The bending leaf of a bench folding machine is heavy to lift, so a counterweight on a steel rod helps the operator. One to a machine, 300 a year.

- The rod is 22 mm in diameter, of weldable steel, and the weight sits on its upper end. With the leaf hanging, the rod's end is 357 mm above the hinge axis and the rod leans 34 degrees from upright, outward along the machine.
- The weight should give about 14 N m about the hinge when the leaf is level.
- At the end of the swing the rod's end is 122 mm above the bench and the rod points down at 32 degrees. The weight must stay at least 40 mm clear of the bench.
- It swings in the open, where people reach past.
- Dry workshop; knocks are likely.

At an arm of about 0.36 m, 14 N m needs some 4 kg. Steel bar is the simplest way to get it: a cylinder of S235, 80 mm in diameter and 105 mm long, weighs 4.0 kg after drilling.

The rod enters a blind hole of 22.25 mm diameter, 40 mm deep, and is welded round the mouth. The depth holds the rod straight for welding, and the closed end leaves a plain face outside. The weight's centre then lies 367 mm above the hinge, which gives 14.5 N m.

Beyond the rod's end stand 65 mm of weight. Pointing down at 32 degrees, its lowest edge stays about 54 mm above the bench.

It is sawn, turned on both ends, drilled and given 1 mm chamfers, so that no sharp edge meets a hand, then painted.

CAD program (OpenSCAD, mm):

```openscad
// Weight.

$fn = 96;

EDGE = 1; // chamfer on turned ends
SOCKET_BORE = 22.25;
WEIGHT_D = 80;
WEIGHT_L = 105;
WEIGHT_HOLE_DEPTH = 40;

eps = 0.01;

module body() {
    cylinder(h = EDGE, r1 = WEIGHT_D / 2 - EDGE, r2 = WEIGHT_D / 2);
    translate([0, 0, EDGE])
        cylinder(h = WEIGHT_L - 2 * EDGE, d = WEIGHT_D);
    translate([0, 0, WEIGHT_L - EDGE])
        cylinder(h = EDGE, r1 = WEIGHT_D / 2, r2 = WEIGHT_D / 2 - EDGE);
}

difference() {
    body();
    translate([0, 0, -eps])
        cylinder(h = WEIGHT_HOLE_DEPTH + eps, d = SOCKET_BORE);
}
```
